- Sticks the plastic bracket of a small blind drive to a wall, tile or window frame.
- Bracket: flat plate 84 tall. Openings leave a strip 29.9 wide down the middle for bonding.
- Two 3.5 mm wall screws pass through on the centre line, 32 mm above and below the plate's middle. They normally carry the lasting load.
- On its own, the joint sees 44 N upward, acting 31 mm in front of the wall, and 93 N for a moment at a stall.
- Painted walls are slightly uneven. Indoors at a window, -20 to 55 °C.
- Total distance from the wall is tight: 2 mm at most for this part.
- 100,000 a year.

Double-sided acrylic foam, 1 mm thick, evens out a slightly rough wall and uses half the depth allowed. It is cut on a steel-rule die.

The pad is 28 x 80, nearly the whole strip, because area is the only strength it has. That leaves about 1 mm to the openings on each side and 2 at the ends. Corners of 1 mm radius lift less easily than sharp ones. Two 5 mm holes, 64 apart, let the screws through and leave 0.75 round each. Cutting and placing can shift a hole by about 0.5. Holes of 3.8 would leave only 0.15, and the thread would then wind up the foam. The larger size costs under 1% of the area.

On 2,200 mm², 44 N is 0.02 MPa in shear. The lever adds 44 x 31 / (28 x 80² / 6) = 0.05 MPa of pull at the lower edge. Foam tape bears that for a short time but creeps under it. For a lasting load its makers allow only about 0.002 MPa, so the shear alone is ten times too high: 44 N would need 22,000 mm², far more than the bracket has. Without screws the pad therefore misses its load, and the instructions must call for both screws on every surface. Only a long test at 55 °C could lift that. A note in the program below calls for both screws too.

CAD program (FreeCAD, mm):

```python
"""Wall tape."""

import FreeCAD as App
import Part
from FreeCAD import Vector

SIDES = (-1, 1)
BRACKET_FROM = 47
BRACKET_TO = 131
WALL_MIDDLE = (BRACKET_FROM + BRACKET_TO) / 2
WALL_PITCH = 64
TAPE_HOLE = 5  # leaves 0.75 round a 3.5 screw, since cutting and placing can shift a hole by 0.5
WALL_HOLES = [WALL_MIDDLE + side * WALL_PITCH / 2 for side in SIDES]
TAPE_T = 1
WALL_TAPE = (28, 80)
WALL_TAPE_HOLES = [((0, y - WALL_MIDDLE), TAPE_HOLE) for y in WALL_HOLES]
PAD_CORNER = 1
size = WALL_TAPE
thickness = TAPE_T
holes = WALL_TAPE_HOLES

# Fit both wall screws on every surface: the foam alone creeps under the lasting load
pad = Part.makeBox(*size, thickness, Vector(-size[0] / 2, -size[1] / 2, 0))
corners = [e for e in pad.Edges if abs(e.CenterOfMass.z - thickness / 2) < 1e-6]
pad = pad.makeFillet(PAD_CORNER, corners)
for at, diameter in holes:
    pad = pad.cut(Part.makeCylinder(diameter / 2, thickness, Vector(*at, 0)))

result = pad
Part.show(result)
```
